Housing of a two-jaw air gripper. Heights run from its mounting face, angles from the jaw line.
- Host: bolts on a 46 mm circle at -32° and 148°, M4 from the front or M5 from behind; 34 H9 recess, 2 mm deep; 3 H9 pin at -90°.
- Piston: 32 mm, its seal sweeping 9.6 to 18 mm; stopped at 21 mm by the floor of a 17.6 mm recess in its front. Stopped, it is only 31 mm across from 18.9 mm to its front at 24 mm.
- Rod: 10 mm, with a 10x13x2.2 mm seal; its 24x7.8 mm head rests at 27 mm.
- Cap: 34 mm, from 3.5 to 7 mm, held by a DIN 472 ring.
- Jaws: T-foot 14x6 mm at 30.5 mm, 8 mm web above.
- Cover: 31.8x1 mm, flush at 41 mm; two M2.5 screws on a 26 mm circle at -45° and 135°.
- Flat switches: axial slots 6.7 mm wide, 5.9 mm at the mouth.
- Two M5 air ports.
- Air at 6 bar; 148 N a jaw, at 74 mm.
- Yearly: 2,000.

Two switch slots with narrow mouths run the whole height, so I start from an extrusion in 6061-T6; 2,000 a year pays for the die. The rest is turned and milled. Hard anodising lets jaws and rod run directly in the aluminium.

The slot floors lie 20.5 mm from the axis, which leaves 4.5 mm of wall to the bore. A 17 mm boss reaches down to 21 mm. It holds the rod seal, stops the piston, and leaves a 2.2 mm land in front of the seal to guide the rod. Beyond the seal's sweep the bore narrows to 31.5 mm, so the cutter that clears the boss stays off the seal track.

The jaw slot is 8.05 mm wide over a 14.3 mm foot space. An 11 mm round opening through it lets the rod in from the front. The mounting holes are 4.2 mm: clearance for M4 and tapping size for M5. Lead-ins at the rear face and behind the ring groove protect the cap's seal.

The model, in CadQuery:

```python
"""Body."""

import math
import cadquery as cq

M2_5 = (2.5, 0.45, 2.05)
M5 = (5, 0.8, 4.2)
DRILL_POINT = 118
EDGE = 0.3  # usual chamfer
BREAK = 0.2  # chamfer on thin lands
LEAD_R, LEAD_Z = 0.3, 0.8  # 20 degree lead-in for the piston's seal
BODY_D, BODY_H = 56, 41
RIM_R, RIM_Z = 2.5, 2  # front chamfer
REAR_CHAMFER = 0.4
GROOVE_ANGLES = (55, 125)  # grooves for flat solid-state cylinder switches
GROOVE_FLOOR, GROOVE_SHOULDER = 20.5, 24.5
GROOVE_W, GROOVE_MOUTH, GROOVE_RAMP, GROOVE_FILLET = 6.7, 5.9, 0.6, 0.4
BOLT_PCD, BOLT_ANGLES = 46, (-32, 148)
POCKET_W, POCKET_DEPTH = 8, 9
FLOOR_BLEND = 0.5  # round the floors of the pockets and the ports' spot faces
MOUNT_THREAD = 10
PIN_D, PIN_DEPTH, PIN_DRILL, PIN_DRILLED, PIN_ANGLE = 3, 3, 2.8, 3.6, -90
OPEN_PORT, CLOSE_PORT = (-70, 8), (-110, 24)
PORTS = (OPEN_PORT, CLOSE_PORT)
SPOT_D, SPOT_DEPTH = 10.3, 0.8
PORT_THREAD, PORT_DRILLED, ORIFICE_D = 6, 7.5, 1  # for face-sealing M5 fittings with a 4 mm stud
BORE, BORE_END = 32, 25.4
TRACK_END = 19.6  # end of the seal track, which is finished to Ra 0.4 over the anodising
END_D = BORE - 0.5  # beyond the track, where only the piston's front flange and magnet come
CAP_BORE, CAP_STEP = 34, 7.2  # leaves cap and ring 0.15 of end play after anodising
CAP_LEAD_R, CAP_LEAD_Z = 0.4, 0.7  # 30 degree lead-ins for the cap's O-ring, before and behind the ring groove
RING_GROOVE_D, RING_GROOVE_W, RING_Z = 35.7, 1.6, 2  # groove to DIN 472 for a 34 bore
ROD_BORE = 10  # reamed H7; anodising leaves the stem 0.035 of play
BOSS_D, BOSS_CHAMFER = 17, 0.5
GLAND_D, GLAND_W, GLAND_Z = 13, 2.5, 22  # rod seal groove; the land in front of it takes the wedge's side load
WALL_TOP = 27  # front of the dividing wall, the closed stop
STEM_WAY = 11  # lets the stem in from the front
CAM_SPACE = 34
SLOT_FLOOR, SLOT_RELIEF = 30.5, 0.5
GUIDE_PLAY = 0.07  # before coating; about 0.04 after, greased
SLOT_FOOT_W = 14.3
PLATING_ROOM = 0.02  # the jaw's web is machined so much under 8, for its nickel plating
JAW_W = 8 - PLATING_ROOM
FOOT_H = 6
SLOT_W, SLOT_FOOT_H = JAW_W + GUIDE_PLAY, FOOT_H + GUIDE_PLAY
HEAD_L = 24
STEM_L = 12.5
STROKE = 5  # of the piston
PISTON_L = 10.7
RECESS_DEPTH = 3
SEAT_DEPTH = 1.5  # pilot for the stem
SEAT_Z = PISTON_L - RECESS_DEPTH - SEAT_DEPTH
PISTON_Z = WALL_TOP - STEM_L - SEAT_Z
BOSS_Z = PISTON_Z + PISTON_L - RECESS_DEPTH + STROKE
COVER_RECESS_D = 32.3
COVER_T = 1
SCREW_PCD, SCREW_ANGLES = 26, (-45, 135)
BODY_SINK = 3.8  # the heads bear on the cover and stay clear of the body
SCREW_THREAD = 6
SCREW_DRILLED = 7.4
COVER_Z = BODY_H - COVER_T


def polar(radius, angle):
    return radius * math.cos(math.radians(angle)), radius * math.sin(math.radians(angle))


def point_length(d, angle=DRILL_POINT):
    """Length of a drill's point."""
    return d / 2 / math.tan(math.radians(angle / 2))


def port_plane(port):
    """On the floor of a port's spot face, z outward."""
    angle, z = port
    return cq.Plane(origin=(*polar(BODY_D / 2 - SPOT_DEPTH, angle), z), xDir=(0, 0, 1), normal=(*polar(1, angle), 0))


def revolved(*points):
    """A closed outline of (radius, z), revolved about z."""
    return cq.Workplane("XZ").polyline(points).close().revolve(360, (0, 0, 0), (0, 1, 0))


def stepped_hole(d, depth, drill, drilled, sink, at):
    """The room of a countersunk hole, tapped or reamed to d, that goes into the plane at."""
    room = revolved((0, 0), (sink / 2, 0), (d / 2, (d - sink) / 2), (d / 2, -depth), (drill / 2, -depth),
                    (drill / 2, -drilled), (0, -drilled - point_length(drill)))
    return room.val().moved(cq.Location(at))


BOLT_PLACES = [polar(BOLT_PCD / 2, a) for a in BOLT_ANGLES]
SCREW_PLACES = [polar(SCREW_PCD / 2, a) for a in SCREW_ANGLES]
PIN_PLACE = polar(BOLT_PCD / 2, PIN_ANGLE)
M5_SINK = M5[0] + 2 * BREAK
RING_END = RING_Z + RING_GROOVE_W


def switch_grooves():
    """The two grooves, as the extrusion die forms them."""
    side = [(GROOVE_FLOOR, GROOVE_W / 2), (GROOVE_SHOULDER, GROOVE_W / 2),
            (GROOVE_SHOULDER + GROOVE_RAMP, GROOVE_MOUTH / 2), (BODY_D, GROOVE_MOUTH / 2)]
    groove = (
        cq.Workplane("XY")
        .polyline([(x, -y) for x, y in side] + side[::-1]).close()
        .extrude(BODY_H)
        .edges("|Z")
        .edges(cq.selectors.BoxSelector((0, -GROOVE_W, 0), (BODY_D / 2, GROOVE_W, BODY_H)))
        .fillet(GROOVE_FILLET)
    )
    return [groove.rotate((0, 0, 0), (0, 0, 1), angle) for angle in GROOVE_ANGLES]


def bolt_pocket():
    """The room of a bolt-head pocket, with a blended floor and a broken rim."""
    top = cq.Workplane("XY", origin=(0, 0, BODY_H))
    rim_w = POCKET_W + 2 * BREAK
    rim = top.slot2D(POCKET_W + rim_w, rim_w).extrude(-2 * BREAK, taper=45)
    return (
        top.slot2D(2 * POCKET_W, POCKET_W)
        .extrude(-POCKET_DEPTH)
        .faces("<Z").edges().fillet(FLOOR_BLEND)
        .union(rim)
    )


def spot_face():
    """The room of a port's spot face, with a blended floor."""
    return cq.Workplane("XY").circle(SPOT_D / 2).extrude(2 * SPOT_DEPTH).faces("<Z").edges().fillet(FLOOR_BLEND)


r, cap, bore, rod, boss, cover = BODY_D / 2, CAP_BORE / 2, BORE / 2, ROD_BORE / 2, BOSS_D / 2, COVER_RECESS_D / 2
pocket, spot = bolt_pocket(), spot_face()

# Barrel with its switch grooves
body = revolved((0, 0), (r - REAR_CHAMFER, 0), (r, REAR_CHAMFER), (r, BODY_H - RIM_Z),
                (r - RIM_R, BODY_H), (0, BODY_H))
for groove in switch_grooves():
    body = body.cut(groove)

# Cap seat and cylinder bore, round the seal boss
body = body.cut(revolved(
    (0, 0), (cap + CAP_LEAD_R, 0), (cap, CAP_LEAD_Z), (cap, RING_END), (cap + CAP_LEAD_R, RING_END),
    (cap, RING_END + CAP_LEAD_Z), (cap, CAP_STEP), (bore + LEAD_R, CAP_STEP),
    (bore, CAP_STEP + LEAD_Z), (bore, TRACK_END), (END_D / 2, TRACK_END + LEAD_Z),
    (END_D / 2, BORE_END), (boss, BORE_END), (boss, BOSS_Z + BOSS_CHAMFER),
    (boss - BOSS_CHAMFER, BOSS_Z), (0, BOSS_Z)))

# Cover recess, the stem's way in and the rod bore
body = body.cut(revolved(
    (0, BOSS_Z), (rod, BOSS_Z), (rod, WALL_TOP - EDGE), (rod + EDGE, WALL_TOP),
    (STEM_WAY / 2, WALL_TOP), (STEM_WAY / 2, COVER_Z), (cover, COVER_Z), (cover, BODY_H - BREAK),
    (cover + BREAK, BODY_H), (0, BODY_H)))

# Grooves for the retaining ring and the rod seal
for d, z, width in ((RING_GROOVE_D, RING_Z, RING_GROOVE_W), (GLAND_D, GLAND_Z, GLAND_W)):
    body = body.cut(cq.Workplane("XY", origin=(0, 0, z)).circle(d / 2).extrude(width))

# T-slot right across, with a relieved floor and chamfered lips
web, foot, lip = SLOT_W / 2, SLOT_FOOT_W / 2, SLOT_FLOOR + SLOT_FOOT_H
side = [(web, SLOT_FLOOR - SLOT_RELIEF), (web, SLOT_FLOOR), (foot, SLOT_FLOOR), (foot, lip),
        (web + EDGE, lip), (web, lip + EDGE), (web, BODY_H)]
body = body.cut(
    cq.Workplane("YZ").polyline(side + [(-y, z) for y, z in reversed(side)]).close().extrude(BODY_D, both=True))

# Room for the cam head, and its lead-in under the cover
body = body.cut(
    cq.Workplane("XY", origin=(0, 0, WALL_TOP))
    .slot2D(CAM_SPACE, SLOT_W)
    .extrude(SLOT_FLOOR - SLOT_RELIEF - WALL_TOP))
lead_w = SLOT_W + 2 * EDGE
body = body.cut(
    cq.Workplane("XY", origin=(0, 0, COVER_Z))
    .slot2D(HEAD_L + lead_w, lead_w)
    .extrude(-2 * EDGE, taper=45))

# Bolt-head pockets, open to the side
for angle in BOLT_ANGLES:
    body = body.cut(pocket.translate(((BOLT_PCD + POCKET_W) / 2, 0, 0)).rotate((0, 0, 0), (0, 0, 1), angle))

# Mounting holes, pin hole and the cover's threads
for place in BOLT_PLACES:
    body = body.cut(stepped_hole(M5[0], MOUNT_THREAD, M5[2], BODY_H - POCKET_DEPTH + 1, M5_SINK,
                                 cq.Plane(origin=(*place, 0), xDir=(1, 0, 0), normal=(0, 0, -1))))
body = body.cut(stepped_hole(PIN_D, PIN_DEPTH, PIN_DRILL, PIN_DRILLED, PIN_D + 2 * EDGE,
                             cq.Plane(origin=(*PIN_PLACE, 0), xDir=(1, 0, 0), normal=(0, 0, -1))))
for place in SCREW_PLACES:
    body = body.cut(stepped_hole(M2_5[0], SCREW_THREAD, M2_5[2], SCREW_DRILLED, BODY_SINK,
                                 cq.Plane(origin=(*place, COVER_Z), xDir=(1, 0, 0), normal=(0, 0, 1))))

# Ports: spot face, M5 thread and the drilling into the chamber
for port in PORTS:
    plane = port_plane(port)
    body = body.cut(spot.val().moved(cq.Location(plane)))
    body = body.cut(stepped_hole(M5[0], PORT_THREAD, M5[2], PORT_DRILLED, M5_SINK, plane))
    body = body.cut(cq.Workplane(plane).circle(ORIFICE_D / 2).extrude(bore - r))

result = body
```
